A mobile robot's battery hangs low between two frame rails and needs something to sit in. Heights are from the floor.

- Battery: 440 mm across the robot, 160 mm along it, 190 mm high, 20 kg. Its underside lies at 95 mm, and it is lifted in and out from above.
- Rails: 40 mm square steel tubes, inner faces 450 mm apart, from 178 to 218 mm high. Nothing may stand above them, since a separate strap lands there and holds the battery down.
- The battery must not slide when the robot brakes or bumps. Allow three times its weight downward.
- Keep at least 80 mm free above the floor.
- Dew and dripping water must not collect.
- 30 a year.

At this number I want one blank and no tooling, so the tray is laser-cut from 2 mm DC01 and folded up on four sides.

The two end walls do the carrying. They stand 450 mm apart outside, flat against the rails, and rise to 212 mm. That gives 34 mm of overlap for welds and stays 6 mm under the rails' top. Inside, the battery has 3 mm at each end.

Front and rear stop it from sliding, and stiffen the floor, which spans the 450 mm between the end walls. Those lips are 25 mm high, with 1 mm of play each. The folds stop short of the corners, which stay open and need no welding.

Water that runs down the battery's sides leaves by the open corners, so these must not be sealed. Four 12 mm holes under the battery help what creeps beneath it to drip off and dry. The tray's underside lies at 93 mm, clear of the 80 mm limit. Three times 20 kg is about 600 N, shared by two walls 156 mm long. Spread along the floor, it bends it with 600 x 450 / 8 = 34,000 N mm. That is about 40 N/mm² with the lips, but over 300 without them, and DC01 may yield from 140. So the lips must stay whole.

The model, in FreeCAD:

```python
"""Battery tray. x runs across the robot; z = 0 is the top of the tray's floor, on which the battery stands, 95 mm above the ground."""

import FreeCAD as App
import Part
from FreeCAD import Vector

SIDES = (-1, 1)  # left, right
TUBE = 40
FRAME_LOW = 178
FRAME_TOP = FRAME_LOW + TUBE
FRAME_X = 245
CROSS_L = 2 * FRAME_X - TUBE
BRACKET_T = 2
BATTERY = (440, 160, 190)
BATTERY_Z = 95


def grid(x, y, z=0):
    """The corners of a rectangle of holes, or the two ends of a row."""
    return [Vector(i * x / 2, j * y / 2, z) for i in (SIDES if x else (0,)) for j in (SIDES if y else (0,))]


def bore(shape, places, d, depth):
    """Holes that go down from their places."""
    return shape.cut([Part.makeCylinder(d / 2, depth, place, Vector(0, 0, -1)) for place in places])


def rounded(half, low, top, length, radius):
    """A block along y, with its two long lower edges rounded."""
    block = Part.makeBox(2 * half, length, top - low, Vector(-half, -length / 2, low))
    edges = [
        e for e in block.Edges
        if abs(e.CenterOfMass.z - low) < 1e-6 and abs(abs(e.CenterOfMass.x) - half) < 1e-6
    ]
    return block.makeFillet(radius, edges)


def folded(half, top, length, thickness):
    """A sheet folded up at both sides, along y. Its floor's top is at z = 0; the inner radius is the thickness."""
    outer = rounded(half, -thickness, top, length, 2 * thickness)
    inner = rounded(half - thickness, 0, top + 1, length + 2, thickness)
    return outer.cut(inner)


half, lip, wall, corner = CROSS_L / 2, BATTERY[1] / 2 + 1 + BRACKET_T, FRAME_TOP - 6 - BATTERY_Z, 2 * BRACKET_T + 1
ends = folded(half, wall, 2 * (lip - corner), BRACKET_T)
lips = folded(lip, 25, 2 * (half - corner), BRACKET_T)
lips.rotate(Vector(0, 0, 0), Vector(0, 0, 1), 90)
tray = ends.fuse(lips).removeSplitter()
tray = bore(tray, grid(340, 90), 12, BRACKET_T)  # drains

result = tray
Part.show(result)
```
